- Two per motor: one at each end of a servo rotor, to give metal that can be drilled away for balancing.
- Rotor: 2.9 kg, 2500 rpm, balance grade G2.5.
- Shaft: knurled seat, 36.06 mm in diameter, running 5 mm beyond the steel core at each end. At the front it ends at a 39 mm collar.
- Core end: flat steel, on one side with four pegs 3 mm across, 0.25 mm proud, on a 47 mm circle.
- Magnets start 29 mm from the axis and end flush with the core; the ring must not lead their flux away.
- The finished rotor slides through a 74 mm bore.
- 8,000 a year.

Steel against the magnets' ends would short part of their flux, so the ring is aluminium, 6061-T6. It is a plain ring and is turned from bar.

A 36 mm bore presses on the knurl with 0.06 mm of interference. The width is 5 mm, the full length of the seat. The 68 mm outside leaves 3 mm all round in the 74 mm bore.

G2.5 allows 2.5 / 262 × 2,900 = 28 g mm for the rotor, about 14 at each end. A 5 mm hole 3 mm deep at 30 mm radius removes 0.16 g, or 4.8 g mm, so correction can be made in fine enough steps.

The face towards the core is recessed 0.5 mm out to 52 mm. The pegs reach only 50 mm, so the ring bears on the core's flat outer part and sits square. One shape serves both ends. The other edges have 0.4 mm chamfers.

The part in CadQuery (millimetres):

```python
"""Balance ring."""

import cadquery as cq

CORE_SEAT = 36
BALANCE_D, BALANCE_T, RING_EDGE, BALANCE_RECESS = 68, 5, 0.4, (52, 0.5)  # the rings bear on the pack's rim, clear of its pegs

recess_d, recess = BALANCE_RECESS
ring = (
    cq.Workplane("XY")
    .circle(BALANCE_D / 2)
    .circle(CORE_SEAT / 2)
    .extrude(BALANCE_T)
    .faces(">Z")
    .workplane()
    .circle(recess_d / 2)
    .cutBlind(-recess)
    .edges("%CIRCLE")
    .filter(lambda edge: abs(2 * edge.radius() - recess_d) > 1)
    .chamfer(RING_EDGE)
)

result = ring
```
